In a casting gripper an air cylinder pushes a crosshead, and short links turn that push into the closing of two fingers. Each finger has two links, one on either side.

- Joins two 12 mm pins, 46 mm apart.
- Each pin turns in a bronze bush, 14 mm outside and 8 long, pressed into the link.
- Space beside finger and crosshead: 9 mm.
- On the crosshead the next link's pin is only 28 mm away, in the same layer.
- Load: up to 5.4 kN of thrust per link, near the end of the closing stroke.
- Castings at about 300 °C are held nearby; dust and die spray.
- 4,000 a year.

Thickness follows from the gap: 8 mm leaves half a millimetre on each side and matches the bushes. Width follows from the neighbour, since two eyes 28 apart must each stay under 14 in radius. I take 12, which leaves 4 mm between them and 5 mm of steel round each bush.

The outline is drawn straight between the two eyes, so the body is 24 × 8 throughout. At 5.4 kN it carries 28 MPa.

Aluminium would bear that, but it expands more than bronze and would let the bushes loose when hot. Steel holds them tighter, so the link is C45. At 4,000 a year the blank is laser-cut, and both 14 mm seats are reamed in one jig, which keeps the 46 mm between them equal on each pair. Blackening adds no thickness in the gap.

CAD program (build123d, mm):

```python
"""Toggle link."""

import math
from collections import namedtuple
from build123d import *

STOCK = 3  # left on cast faces that are machined
O = (0, 0)


def spot(axis, at, level):
    u, v = at
    return Vector({"X": (level, u, v), "Y": (u, level, v), "Z": (u, v, level)}[axis[-1]])


def sign(way):
    return -1 if way[0] == "-" else 1


def toward(way):
    return spot(way, O, sign(way))


def seat(way, at=O, level=0, turn=0):
    """Places a piece with its z along way and its x turned from the first cross axis."""
    return Plane(spot(way, at, level), spot(way, polar(1, turn), 0), toward(way)).location


def across(axis, level):
    return {"X": Plane.YZ.offset(level), "Y": Plane.XZ.offset(-level), "Z": Plane.XY.offset(level)}[axis[-1]]


def polar(radius, angle, centre=O):
    return (centre[0] + radius * math.cos(math.radians(angle)), centre[1] + radius * math.sin(math.radians(angle)))


def rounded(corners):
    """Outline through corners (u, v) or (u, v, radius)."""
    points, arcs = [Vector(c[0], c[1]) for c in corners], []
    for k, corner in enumerate(corners):
        p, r = points[k], corner[2] if len(corner) > 2 else 0
        a, b = (points[k - 1] - p).normalized(), (points[(k + 1) % len(points)] - p).normalized()
        half = math.radians(a.get_angle(b)) / 2
        arcs.append((p + a * (r / math.tan(half)), p + (a + b).normalized() * (r / math.sin(half) - r), p + b * (r / math.tan(half))) if r else (p,))
    return through(arcs)


def belt(discs, grow=0):
    """Outline drawn taut round discs (u, v, radius), listed anticlockwise."""
    def normal(a, b):
        return math.degrees(math.atan2(b[1] - a[1], b[0] - a[0]) - math.acos((a[2] - b[2]) / math.dist(a[:2], b[:2])))
    arcs = []
    for k, disc in enumerate(discs):
        start = normal(discs[k - 1], disc)
        wrap = (normal(disc, discs[(k + 1) % len(discs)]) - start) % 360
        arcs.append(tuple(Vector(polar(disc[2] + grow, start + wrap * f, disc)) for f in (0, 0.5, 1)))
    return through(arcs)


def through(arcs):
    edges = []
    for arc, following in zip(arcs, arcs[1:] + arcs[:1]):
        if len(arc) == 3:
            edges.append(Edge.make_three_point_arc(*arc))
        if (following[0] - arc[-1]).length > 1e-6:
            edges.append(Edge.make_line(arc[-1], following[0]))
    return Face(Wire(edges))


def prism(axis, outline, start, end, edges=(0, 0), draft=0):
    """The outline extruded from one level to another, its two rims rounded by edges."""
    plane = across(axis, start)
    with BuildPart() as part:
        with BuildSketch(plane):
            add(outline)
        extrude(amount=spot(axis, O, end - start).dot(plane.z_dir), taper=draft)
        for radius, rim in zip(edges, (0, -1)):
            if radius:
                fillet(part.faces().sort_by(Axis((0, 0, 0), spot(axis, O, end - start)))[rim].edges(), radius)
    return part.part


def spun(axis, profile, at=O):
    """The profile (radius, level, corner radius) revolved about the axis through at."""
    with BuildPart() as part:
        with BuildSketch(Plane.XZ):
            add(rounded(profile))
        revolve(axis=Axis.Z)
    return part.part.moved(seat("+" + axis[-1], at))


Flat = namedtuple("Flat", "name way level outline")
Bore = namedtuple("Bore", "name way at d top floor core lead", defaults=[0, 0])  # core: what is open before; lead: chamfer of a fit
Journal = namedtuple("Journal", "name way at d top floor outer lead", defaults=[1])
Holes = namedtuple("Holes", "name way spots d top depth thread tapped spot_d spot_h reamed", defaults=[0, 0, 0, 0, False])
Groove = namedtuple("Groove", "name way line d top floor")  # along a closed line
Notch = namedtuple("Notch", "name way ends floor")  # a straight 90 degree vee
NOTCH_FLANK = 5


def drilled(name, way, spots, d, top, depth, spot_d=0, spot_h=0, reamed=False):
    return Holes(name, way, spots, d, top, depth, 0, 0, spot_d, spot_h, reamed)


def removed_by(cut):
    s = sign(cut.way)
    if isinstance(cut, Groove):
        return [prism(cut.way, Face(cut.line.offset_2d(cut.d / 2), [cut.line.offset_2d(-cut.d / 2)]), cut.floor, cut.top)]
    if isinstance(cut, Notch):
        a, b = (spot(cut.way, at, cut.floor) for at in cut.ends)
        vee = Plane(a, toward(cut.way), b - a) * rounded([O, (NOTCH_FLANK, -NOTCH_FLANK), (NOTCH_FLANK, NOTCH_FLANK)])
        return [Solid.extrude(vee, b - a) + [Solid.revolve(Face(Wire.make_polygon([p, p + toward(cut.way) * NOTCH_FLANK, p + Vector(vee.vertices().sort_by_distance(a)[-1]) - a])), 360, Axis(p, toward(cut.way))) for p in (a, b)]]
    if isinstance(cut, Flat):
        return [prism(cut.way, cut.outline, cut.level, cut.level + s * (STOCK + 1))]
    r = cut.d / 2
    if isinstance(cut, Bore):
        mouth = [(r, cut.top - s * cut.lead)] * bool(cut.lead) + [(r + cut.lead, cut.top)]
        return [spun(cut.way, [(0, cut.floor), (r, cut.floor), *mouth, (0, cut.top)], cut.at)]
    if isinstance(cut, Journal):
        nose = [(r - cut.lead, cut.top)] + [(r, cut.top - s * cut.lead)] * bool(cut.lead)
        return [spun(cut.way, [(r, cut.floor), (cut.outer / 2, cut.floor), (cut.outer / 2, cut.top), *nose], cut.at)]
    steps = [(0, -cut.depth - 0.6 * r), (r, -cut.depth)]
    steps += [(r, -cut.tapped), (cut.thread / 2, -cut.tapped), (cut.thread / 2, 0)] if cut.thread else [(r, 0)]
    steps += [(cut.spot_d / 2, 0), (cut.spot_d / 2, cut.spot_h), (0, cut.spot_h)] if cut.spot_d else [(0, 0)]
    hole = spun("Z", steps)
    return [hole.moved(seat(cut.way, at, cut.top)) for at in cut.spots]


def machined(blank, cuts):
    with BuildPart() as part:
        add(blank)
        if cuts:
            add([solid for cut in cuts for solid in removed_by(cut)], mode=Mode.SUBTRACT)
    return part.part


LINK_T = 8
TOGGLE_LINK = 46
TOGGLE_PIN_D = 12
LINK_CUTS = [drilled("bush seats", "+Z", [O, (TOGGLE_LINK, 0)], TOGGLE_PIN_D + 2, LINK_T, LINK_T + 2, reamed=True)]
outline = belt([(0, 0, 12), (TOGGLE_LINK, 0, 12)])
thickness = LINK_T
holes = ()
windows = ()
cuts = LINK_CUTS

with BuildPart() as part:
    with BuildSketch():
        add(outline)
        for window in windows:
            add(window, mode=Mode.SUBTRACT)
        for spots, d in holes:
            with Locations(*spots):
                Circle(d / 2, mode=Mode.SUBTRACT)
    extrude(amount=thickness)

result = machined(part.part, cuts)
```
